Curved wall of a blower housing that collects air from the wheel and sends it out backward.

- Datum: the wheel's shaft, which lies across the hood.
- Wheel: 250 mm diameter, 184 mm wide, 1,600 rpm. Its underside moves toward the hood's front.
- Two flat side plates, 223.8 mm apart, close the housing at this wall's edges and stand 6 mm proud of it.
- Outlet: a window in a bulkhead 180 mm behind the shaft, 211 mm wide, from 36 to 209 mm above the shaft. A 6 mm foam frame surrounds it by 14 mm above and below; the wall's end should squeeze it by about a third.
- Room from the shaft, side plates included: 181 mm down, 233 mm up, 220 mm forward.
- Flow: 1,350 m³/h of filtered air.
- Number needed: 300 a year.

The wall must open out steadily in the direction of rotation, within a low space. I use one strip of 1.2 mm stainless 304, 223.8 mm wide, rolled to three inside radii of 145, 168 and 200 mm with short flats between. Three plain radii are easier to roll and check than a true spiral.

The gap to the wheel is 12 mm at the tongue, 30 mm underneath, 58 mm in front and 89 mm on top. With the side plates' 6 mm edges, the housing reaches 162 mm down, 221 mm up and 190 mm forward, so it fits.

At the tongue the strip folds backward into the outlet's lower edge. The mouth is 182.6 × 223.8 mm, 409 cm², and full flow leaves at 9 m/s. It ends 176 mm behind the shaft, which squeezes the 6 mm foam to 4 mm.

The model, in OpenSCAD:

```openscad
/*
Scroll.

The shaft is the z axis here; x points to the hood's back and y points up.
z = 0 is the outer face of a 1.2 mm side plate, so the wall starts 1.2 mm below it.
*/

$fn = 360;

T = 1.2;
SCROLL_W = 225;
TONGUE = 30;
MOUTH = 176;
LEFT = -184;
RIGHT = 138;
BOTTOM = -156;
TOP = 215;
SCROLL_RADII = [200, 168, 145];

// Centres of the three large bends and of the tongue's bend
r1 = SCROLL_RADII[0] + T;
r2 = SCROLL_RADII[1] + T;
r3 = SCROLL_RADII[2] + T;
c1 = [LEFT + r1, TOP - r1];
c2 = [LEFT + r2, BOTTOM + r2];
c3 = [RIGHT - r3, BOTTOM + r3];
c4 = [RIGHT + T, TONGUE - T];

// Points of an arc about c, from angle a to angle b
function arc(c, r, a, b) =
    let (n = ceil($fn * abs(b - a) / 360))
    [for (i = [0:n]) let (t = a + (b - a) * i / n) c + r * [cos(t), sin(t)]];

translate([0, 0, -SCROLL_W])
    linear_extrude(SCROLL_W - T)
        polygon(concat(
            // outer face, from the mouth round to the tongue
            [[MOUTH, TOP]],
            arc(c1, r1, 90, 180),
            arc(c2, r2, 180, 270),
            arc(c3, r3, 270, 360),
            arc(c4, T, 180, 90),
            [[MOUTH, TONGUE]],
            // inner face, back to the mouth
            [[MOUTH, TONGUE + T]],
            arc(c4, 2 * T, 90, 180),
            arc(c3, r3 - T, 360, 270),
            arc(c2, r2 - T, 270, 180),
            arc(c1, r1 - T, 180, 90),
            [[MOUTH, TOP - T]]
        ));
```
